Inside a toy robot's housing, one part must hold two hip servos above the battery pack. Coordinates: desk z 0, x rearward from the hip axes.

- Servos: shafts down at y ±24; cases x -17.2 to 6, 12.2 wide; tab undersides at z 72.9, screws at x -19.6 and 8.4. Each stalls at 0.15 N m.
- Pack: 29 wide, z 53.5 to 68.5, slid in from behind; a foam pad at its front ends at x -25.8.
- Housing: bosses at z 56.5, at (-13.5, ±18.8) and (23, ±23).
- Legs: their tops turn at radius 7.3 about the hip axes, up to z 62.4.
- Face sensor: board's rear at x -21.6, lower edge z 87; a finger pushes with 20 N.
- Main board: underside z 104, with 3.8 mm screw heads at (23, ±23). The rear of the head rests on it; allow 110 N.

Two ankle leads rise from the hip axes to the board and need guiding. Quantity: 10,000 yearly.

So many supports at different heights suit one moulding, here in ABS. A 1.6 mm plate at z 71.3 to 72.9 roofs the pack, and the servo tabs sit directly on it, with cored bosses beneath for their screws.

Walls hang from the plate round the front and sides of the pack. They guide it in, stop its foam pad and stiffen the plate. Beside the turning leg tops they are 1.3 mm thick and leave about 0.5 mm.

At the rear, two hollow columns rise from the housing's bosses to the main board. The deck's own screw goes down the bore, and the top of the bore takes the head of the board's screw. With 110 N shared by both, each column sees 55 N / 14 mm² = 4 MPa at its top, where one side is open.

Two uprights, 1.2 mm thick at the tip and about 15 mm deep at the foot, back the sensor's lower edge. Each ankle lead passes a notch in wall and plate and lies in two slotted combs. The notch edges lean 3°, because the mould's halves shut on each other there, and the deck needs no slides.

The model, in build123d:

```python
"""Servo deck. Carries both hip servos and roofs the pack, which slides in under it from behind. Its uprights back the sensor's lower edge,
its columns carry the rear of board and head, and its combs hold the ankle leads."""

from math import radians, tan
from build123d import *

HIP_Y = 24
UP = (Align.CENTER, Align.CENTER, Align.MIN)
WALL, RIB, DRAFT, PLAY, FIT = 2.2, 1.2, 0.6, 0.15, 0.25  # play between mouldings, and round bought parts
PILOT, CLEAR, HEAD_ROOM, BOSS, LEAD_IN = 1.6, 2.3, 4.2, 4.2, 0.3
LONG_SCREW = 8
WALL_ROOT, RIB_ROOT = 0.8, 0.4  # inside corners: between walls, and at the roots of ribs, where more would leave sink marks
SHUT = 3  # the lean of an opening's edge where the mould's halves shut on each other
SERVO_L = 23.2
SERVO_END = 6
SERVO_TIP = 29
TAB_Z = 15.6
TAB_T = 2.2
TAB_PITCH = 28
SERVO_MID = SERVO_L / 2 - SERVO_END
TAB_HOLES = (SERVO_MID - TAB_PITCH / 2, SERVO_MID + TAB_PITCH / 2)
LEAD_D = 1.2
ARM_WEB = 1.7
EYE_Z = 97
SENSOR_LAP = 3.5
BACKSTOP_L = 4
ARM_SEAT = 60
HIP_SERVO_Z = ARM_SEAT + ARM_WEB + SERVO_TIP
CAN_X = -35.2
CAN_L = 12
SENSOR_H = 20
SENSOR_T = 1.6
SENSOR_X = CAN_X + CAN_L
PACK_L, PACK_W, PACK_H, PACK_X, PACK_Z = 54, 29, 15, 4, 53.5
FOAM_SIZE, FOAM_SQUEEZE = (4, 20, 8), 1.2
CELL_Y = (PACK_W - PACK_H) / 2
PACK_FRONT = PACK_X - PACK_L / 2
DECK_Z, DECK_T, DECK_REAR, DECK_FOOT = HIP_SERVO_Z - TAB_Z - TAB_T, 1.6, 26, 56.5
DECK_FRONT = PACK_FRONT - FOAM_SIZE[0] + FOAM_SQUEEZE - RIB
SKIRT_Y, SKIRT_LOW, DECK_ARM_Y = PACK_W / 2 + FIT + PLAY, 59, 28
EAR_AT, EAR_SIZE = (-13.5, 18.8), 5.4
COLUMN_AT, COLUMN_D, COLUMN_OPEN = (23, 23), 7.6, 1.5
NOTCH_X, NOTCH_Y, NOTCH_Z = (-16.2, -7), 12.8, 63  # the ankle lead's plug passes here
UPRIGHT_Y, UPRIGHT_FOOT = 8.8, -6
COMBS, COMB_H = ((-1, 12), (8.4, 13.6)), 5  # x of each comb, and y of its slots
BOARD_Z = 105.6
BOARD_T = 1.6
PARTS_Z = BOARD_Z - BOARD_T


def slope(angle):
    return tan(radians(angle))


def block(xs, ys, tip, root, draft=DRAFT):
    """An upright rib or pocket that spans xs and ys at its tip and grows by the draft toward its root."""
    grow = 2 * abs(tip - root) * slope(draft)
    with BuildPart() as solid:
        with BuildSketch(Plane((sum(xs) / 2, sum(ys) / 2, root), (1, 0, 0), (0, 0, tip - root))):
            Rectangle(abs(xs[1] - xs[0]) + grow, abs(ys[1] - ys[0]) + grow)
        extrude(amount=abs(tip - root), taper=draft)
    return solid.part


def peg(x, y, d, tip, root, draft=DRAFT):
    """An upright boss or core pin, d across at its tip."""
    with BuildPart(Plane((x, y, root), (1, 0, 0), (0, 0, tip - root))) as solid:
        Cone(d / 2 + abs(tip - root) * slope(draft), d / 2, abs(tip - root), align=UP)
    return solid.part


def rod(start, way, d, length):
    """A cylinder from start along way."""
    with BuildPart(Plane(start, z_dir=way)) as solid:
        Cylinder(d / 2, length, align=UP)
    return solid.part


def pilot(mouth, way, depth, d=PILOT):
    """A cored hole from its mouth along way, d across at half its depth, with draft and a lead-in."""
    r = lambda z: d / 2 + (depth / 2 - z) * slope(DRAFT)
    plane = Plane(mouth, z_dir=way)
    with BuildPart() as solid:
        with BuildSketch(Plane(mouth, plane.x_dir, -plane.y_dir)):
            Polygon((0, -LEAD_IN), (r(LEAD_IN) + 2 * LEAD_IN, -LEAD_IN), (r(LEAD_IN), LEAD_IN), (r(depth), depth), (0, depth), align=None)
        revolve(axis=Axis(mouth, way))
    return solid.part


def about(middle, size):
    return middle - size / 2, middle + size / 2


def deck_well(x, y):
    """The bore of a rear column: the deck's screw goes down it, and at its top it takes the head of the board's screw."""
    return peg(x, y, HEAD_ROOM + 0.2, DECK_FOOT + DECK_T, PARTS_Z + 1)


def deck_notch(s, inner, more=0.0):
    """The way for an ankle lead through skirt and plate, from y = inner outward."""
    return block((NOTCH_X[0] - more, NOTCH_X[1] + more), (s * inner, s * (SKIRT_Y + 2 * RIB)), NOTCH_Z - more, DECK_Z + 1, SHUT)


under, edge, window = DECK_Z - DECK_T, SKIRT_Y + RIB, (SERVO_END - SERVO_L - 0.2, SERVO_END + 0.2)
root, arm_front, arm_rear = under + 0.5, -TAB_HOLES[1] - BOSS / 2 - 0.2, -TAB_HOLES[0] + BOSS / 2 + 0.2
boss_low, back, lap = DECK_Z - LONG_SCREW + TAB_T - 0.6, SENSOR_X + SENSOR_T + FIT, EYE_Z - SENSOR_H / 2 + SENSOR_LAP + 1
roots = lambda part, z: part.edges(Select.NEW).filter_by_position(Axis.Z, z - 0.01, z + 0.01)
with BuildPart() as upright:
    with BuildSketch(Plane.XZ.offset(-UPRIGHT_Y)):
        Polygon((back - 0.2, root), (UPRIGHT_FOOT, root), (back + BACKSTOP_L, lap), (back + 0.8, lap), (back, lap - 1), align=None)
    extrude(amount=WALL, both=True)
    add(block((DECK_FRONT, 0), about(UPRIGHT_Y, RIB), lap + 1, under), mode=Mode.INTERSECT)
with BuildPart() as column:
    add(peg(*COLUMN_AT, COLUMN_D, PARTS_Z, root))
    add(peg(*COLUMN_AT, COLUMN_D + 2 * (PARTS_Z - 2 * DECK_Z + DECK_FOOT) * slope(DRAFT), DECK_FOOT, root))
with BuildPart() as walls:
    add(block((DECK_FRONT, DECK_REAR - 0.5), (-1, edge), DECK_FOOT, root))
    add(block((DECK_FRONT + RIB, 2 * DECK_REAR), (-SKIRT_Y, SKIRT_Y), DECK_FOOT, root, -DRAFT), mode=Mode.SUBTRACT)
    fillet(walls.edges().sort_by_distance((DECK_FRONT + RIB, SKIRT_Y, NOTCH_Z))[0], 1.5 * WALL_ROOT)
    add(block((DECK_FRONT + RIB + 2 * WALL_ROOT, 2 * DECK_REAR), (0, HIP_Y), SKIRT_LOW, DECK_FOOT - 1), mode=Mode.SUBTRACT)
with BuildPart() as deck:
    with Locations((0, 0, under)):
        Box(3 * DECK_REAR, 3 * DECK_ARM_Y, DECK_T, align=UP)
    add([walls.part, upright.part, column.part])
    fillet(roots(deck, under) + roots(deck, DECK_Z), WALL_ROOT)
    add([block(about(x, RIB), (-1, edge), DECK_Z + COMB_H, root) for x, y in COMBS])
    fillet(roots(deck, DECK_Z), RIB_ROOT)
    add(block((DECK_FRONT + 0.5, DECK_REAR - 2), about(CELL_Y, RIB), PACK_Z + PACK_H + FIT, root))
    fillet(roots(deck, under), RIB_ROOT)
    with BuildSketch(Plane.XY.offset(DECK_FOOT - 1)):  # the plate's outline
        outer = edge + 0.2
        Polygon((DECK_FRONT - 0.2, 0), (DECK_REAR, 0), (DECK_REAR, COLUMN_AT[1]), (COLUMN_AT[0], COLUMN_AT[1] + 2), (arm_rear, DECK_ARM_Y), (window[1], DECK_ARM_Y),
                (window[1], outer), (window[0], outer), (window[0], DECK_ARM_Y), (arm_front, DECK_ARM_Y), (arm_front, outer), (DECK_FRONT - 0.2, outer), align=None)
        with Locations(COLUMN_AT):
            Circle(COLUMN_D / 2 + WALL_ROOT + 0.4)
    extrude(amount=BOARD_Z - DECK_FOOT, mode=Mode.INTERSECT)
    add(block(about(COLUMN_AT[0], 2 * COLUMN_D), (COLUMN_AT[1] + COLUMN_OPEN, COLUMN_AT[1] + COLUMN_D), DECK_Z + 1, PARTS_Z + 1), mode=Mode.SUBTRACT)
    for x in TAB_HOLES:
        add([peg(-x, HIP_Y, BOSS, boss_low, root), block(about(-x, RIB), (edge - 0.5, HIP_Y), boss_low + 0.5, root)])
    add(deck_notch(1, NOTCH_Y), mode=Mode.SUBTRACT)
    with BuildPart() as ear:  # the front ear hangs under the notch
        add(block(NOTCH_X, (SKIRT_Y + 0.1, edge + 0.15), NOTCH_Z - 0.2, DECK_FOOT))
        add(block(about(EAR_AT[0], EAR_SIZE), (edge, EAR_AT[1] + EAR_SIZE / 2), DECK_FOOT + DECK_T, DECK_FOOT))
        fillet(ear.edges().sort_by_distance((EAR_AT[0], edge + 0.2, DECK_FOOT + DECK_T))[0], RIB_ROOT)
    add([block(about(x, 2 * RIB), about(y, LEAD_D), DECK_Z + 0.6, DECK_Z + COMB_H + 1, 1) for x, y in COMBS], mode=Mode.SUBTRACT)
    add(deck_well(*COLUMN_AT), mode=Mode.SUBTRACT)
    add([rod((*at, DECK_FOOT), (0, 0, 1), CLEAR, DECK_T) for at in (EAR_AT, COLUMN_AT)], mode=Mode.SUBTRACT)
    add([pilot((-x, HIP_Y, DECK_Z), (0, 0, -1), DECK_Z - boss_low + 0.1) for x in TAB_HOLES], mode=Mode.SUBTRACT)
    split(bisect_by=Plane.XZ, keep=Keep.BOTTOM)
    mirror(about=Plane.XZ)

result = deck.part
```
